- Turns a whisk's shaft when a twisted strip is pushed through it. Datum: the nut's underside.
- Shaft: steel tube, 5 mm outside, knurled, ending 6.5 mm above the datum.
- Strip: 3.5 × 1 mm, right-hand twist, 40 mm lead. At rest it is twisted from 12 mm upward and flat below. It moves 80 mm down, and the twist's upper end then sits at 13 mm.
- Below: a bushing face, 5.2 mm bore and 8 mm outside, stops against the underside with up to 105 N.
- Above: a cup with an 8.6 mm bore and a 4.4 mm hole rests on top and rubs there under 5 to 12.5 N.
- Blocked head: 95 N through the strip, 300 N mm.
- The strip must find its way in blind. Its lower end narrows to 1.5 mm over the last 4 mm.
- Splashes, 70 °C; 300,000 a year.

Acetal slides well on steel, and moulding forms the helical faces for nothing extra if the cores can pull straight. So the push flanks lie above a waist at 8.5 mm and are 8 mm high, and the return flanks lie below it and are 1 mm high. The back of each flank falls away as draft.

The flanks touch the strip from radius 0.9 to 1.75 mm. A blocked head gives 300 / (2 × 1.33) = 113 N a side. The end of travel is the worst place for it, as the strip is then twisted only up to 13 mm. A waist at 12 mm, with flanks of equal height, would leave 1 mm of twist in the push flanks, and the stall would crush them: 113 N on 0.85 mm² is 133 MPa, and acetal yields at about 65. With the waist at 8.5 mm, at least 4.5 mm of twist stays in them, and 113 N on 3.8 mm² is about 30 MPa. The return flanks keep 1 mm, enough for the return spring: its 12.5 N gives about 40 N mm, or 18 MPa.

The strip's designer is asked to start the twist 3.5 mm lower, at 8.5 mm at rest, and to leave its upper end where it is. The twist then grows from 81 to 84.5 mm. If it started at 12 mm, the flanks would still bear the stall, but the first 3.5 mm of each push wouldn't turn the shaft.

There is 5° of play each way. The 4.8 mm socket is pressed hot onto the knurl. It is 7.5 mm deep, which leaves 1 mm for melt. The top narrows to a 6 mm crown so that the cup rubs close to the axis, and a cone leads the strip in.

The part in CadQuery (millimetres):

```python
"""Drive nut. Pressed hot on the shaft's knurl. Two helical flanks above the waist take the push, and two below it the return."""

from math import cos, radians, sin, tan
import cadquery as cq

LEAD = 40
PLAY, EDGE = 0.2, 0.3  # running fit on a diameter, and lead-in
DRAFT = tan(radians(0.6))
NUT_D, NUT_BORE, CROWN_D, CROWN_H = 8.4, 3.9, 6, 0.6  # the crown is the nut's small thrust face
NUT_GRIP = 0.2
SOCKET_L = 7.5
PUSH_H, RETURN_H = 8, 1  # heights of the flanks; at the end of travel the rod's twist fills only 4.5 mm of the push flanks
FLANK_FROM, BACKLASH = 0.9, 5  # a flank's start from the rod's middle, and degrees each way
LOBE_LEAN = 1.5  # degrees a millimetre by which the back of each flank falls away
WAIST_H = SOCKET_L + RETURN_H
NUT_H = WAIST_H + PUSH_H
SHAFT_D = 5
ROD_T = 1


def turned(x, y, angle):
    """The point (x, y) turned about the origin by an angle in degrees."""
    c, s = cos(radians(angle)), sin(radians(angle))
    return (x * c - y * s, x * s + y * c)


def lobe_corners(z):
    """One of the nut's two lobes, z above the waist. One side follows the rod's twist; the other has draft, so straight cores form it."""
    twist, lean, reach = 360 * z / LEAD, LOBE_LEAN * z, (NUT_BORE + 1) / 2
    ahead, behind = max(twist, -lean) + BACKLASH, min(twist, -lean) - BACKLASH
    corners = [(FLANK_FROM, ahead), (reach, ahead), (-reach, behind), (-FLANK_FROM, behind)]
    corners = [turned(x, ROD_T / 2, angle) for x, angle in corners]
    return [*corners[:2], turned(0, CROWN_D / 2 - PLAY, (ahead + behind) / 2), *corners[2:]]


socket, body, bore = (SHAFT_D - NUT_GRIP) / 2, NUT_D / 2, NUT_BORE / 2
nut = (
    cq.Workplane("XZ")
    .polyline([(socket + EDGE, 0), (body, 0), (body - NUT_H * DRAFT, NUT_H - CROWN_H), (CROWN_D / 2, NUT_H), (bore, NUT_H),
               (bore, SOCKET_L), (socket, SOCKET_L), (socket, 2 * EDGE)])
    .close()
    .revolve(360, (0, 0, 0), (0, 1, 0))
)
for side in (0, 180):
    for height in (-RETURN_H, PUSH_H):
        sections = [
            cq.Workplane("XY", origin=(0, 0, WAIST_H + z)).polyline(lobe_corners(z)).close().val()
            for z in (height * n / 4 for n in range(5))
        ]
        lobe = cq.Workplane(obj=cq.Solid.makeLoft(sections))
        nut = nut.union(lobe.rotate((0, 0, 0), (0, 0, 1), side))

# leads the rod's point in
nut = nut.cut(cq.Workplane(obj=cq.Solid.makeCone(FLANK_FROM, bore, 2 * EDGE, cq.Vector(0, 0, NUT_H - 2 * EDGE))))

result = nut
```
